- Joins the two spars of an aircraft's fin or tailplane, supports the skin between them and lets cables along the inside.
- Datum: 3 behind the skin's leading edge, y aft, z from the plane of symmetry.
- Main spar: a channel open aft, its web's rear face at y = 226.6, its flanges reaching to y = 255.
- Rear spar: flat front face at y = 518.5.
- Skin: 0.4 thick, outer face at z = ±40 at y = 310, closing to about ±27.5 at 547; straight from y = 348 aft.
- Cables need a 25 hole for a grommet at (330, 0), or at (392, 0) in a fin's top rib.
- Tailplane's tip plate: 1 thick, flat on the end rib's web, held by 3.2 rivets at (361, 0) and (495, 0).
- Air load: about 230 N.
- 384 a year of this hand.

Cables claim the middle of this rib, so I arrange the metal round them. Both grommet holes are cut in every rib, which lets one pattern serve fins and tailplane. Two lightening holes, 52 mm in front and 40 mm behind, fill the rest of the centreline and leave the edges whole.

The load is small, so 0.4 mm 6061-T6 will do, laser-cut and folded. The front end reaches into the open channel, and its web stays 3.5 mm inside the skin's outer face, clear of the spar's 1.6 mm flanges. A 56 mm flange meets the main spar's web and a 36 mm one the rear spar, each with one 3.2 mm rivet.

The skin's flanges run from y = 360 to 500, where it is straight, with one rivet above and one below. Small holes at y = 361 and 495 locate the rib in a jig, and at the tailplane's end they take the tip plate's rivets.

The part in CadQuery (millimetres):

```python
"""Tail main rib right."""

import math
import cadquery as cq

THIN = 0.4
BEND = 3  # inside radius of a bend, in thicknesses
TAB, TAB_RIVET = 20, 12  # height of a flange and of its rivet line, from the back of the web
RIVET = 3.2
RIVET_PLAY = 0.1
LOWER_FLAT = (547, -27.5), (310, -40.5)  # y, z of the skin's rear flats
UPPER_FLAT = (310, 40.5), (550, 27.5)
SKIN_RADIUS = 1400  # where the rear flats begin
TAIL_SPAR_Y = 225
REAR_WEB, REAR_WALL = -31.5, 1.6
GROMMET = 25

SETBACK = (BEND + 1) * THIN + 1  # how far a web's edge lies inside the outer face of its flange
FRONT_Y = TAIL_SPAR_Y + REAR_WALL
REAR_Y = LOWER_FLAT[0][0] + 3 + REAR_WEB


def right_of(a, b):
    """The unit vector to the right of the way from a to b."""
    return cq.Vector(0, b[1] - a[1], a[0] - b[0]).normalized()


def flat_at(flat, y):
    """The point at y on a straight of the (y, z) outline."""
    (y0, z0), (y1, z1) = flat
    return y, z0 + (z1 - z0) * (y - y0) / (y1 - y0)


def web_edge(corner, end, depth):
    """The web's edge at that depth under the upper skin: both ends of the bend, and the rear end."""
    angle = math.atan2(corner[1] - end[1], end[0] - corner[0])
    y, z = corner[0] - depth * math.tan(angle / 2), corner[1] - depth
    reach = (SKIN_RADIUS - depth) * math.tan(angle / 2)
    rear = REAR_Y - SETBACK
    return [
        (y - reach, z),
        (y + reach * math.cos(angle), z - reach * math.sin(angle)),
        (rear, z - (rear - y) * math.tan(angle)),
    ]


def flange(a, b, under=0):
    """A flange bent up from the web, with a rivet hole in its middle; its outer face runs from a to b, under a skin of that thickness."""
    inward, up = right_of(a, b), cq.Vector(-1, 0, 0)
    middle = cq.Vector(0, (a[0] + b[0]) / 2, (a[1] + b[1]) / 2) + inward * under
    outer = (BEND + 1) * THIN
    bent = (
        cq.Workplane(cq.Plane(middle, inward, inward.cross(up)))
        .moveTo(SETBACK + 1, 0)
        .lineTo(outer, 0)
        .tangentArcPoint((0, outer), relative=False)
        .lineTo(0, TAB)
        .lineTo(THIN, TAB)
        .lineTo(THIN, outer)
        .tangentArcPoint((outer, THIN), relative=False)
        .lineTo(SETBACK + 1, THIN)
        .close()
        .extrude(math.dist(a, b) / 2, both=True)
    )
    hole = (
        cq.Workplane(cq.Plane(middle + up * TAB_RIVET, up, inward))
        .circle((RIVET + RIVET_PLAY) / 2)
        .extrude(2, both=True)
    )
    return bent.cut(hole)


# the pierced web
depth = THIN + SETBACK + 0.5
upper = web_edge(*UPPER_FLAT, depth)
lower = [(y, -z) for y, z in web_edge((310, 40.5), (547, 27.5), depth)]
front = FRONT_Y + SETBACK

result = (
    cq.Workplane("YZ")
    .moveTo(front, lower[0][1])
    .lineTo(*lower[0])
    .tangentArcPoint(lower[1], relative=False)
    .lineTo(*lower[2])
    .lineTo(*upper[2])
    .lineTo(*upper[1])
    .tangentArcPoint(upper[0], relative=False)
    .lineTo(front, upper[0][1])
    .close()
    .pushPoints([(275, 0)]).circle(52 / 2)
    .pushPoints([(455, 0)]).circle(40 / 2)
    .pushPoints([(330, 0), (392, 0)]).circle(GROMMET / 2)  # holes for grommets
    .pushPoints([(361, 0), (495, 0)]).circle((RIVET + RIVET_PLAY) / 2)  # tooling holes, which take the tip plate's rivets
    .extrude(-THIN)
)

# flanges to the skin and, at the web's ends, to the spars
result = (
    result
    .union(flange(flat_at(LOWER_FLAT, 500), flat_at(LOWER_FLAT, 360), THIN))
    .union(flange(flat_at(UPPER_FLAT, 360), flat_at(UPPER_FLAT, 500), THIN))
    .union(flange((FRONT_Y, -28), (FRONT_Y, 28)))
    .union(flange((REAR_Y, 18), (REAR_Y, -18)))
)
```
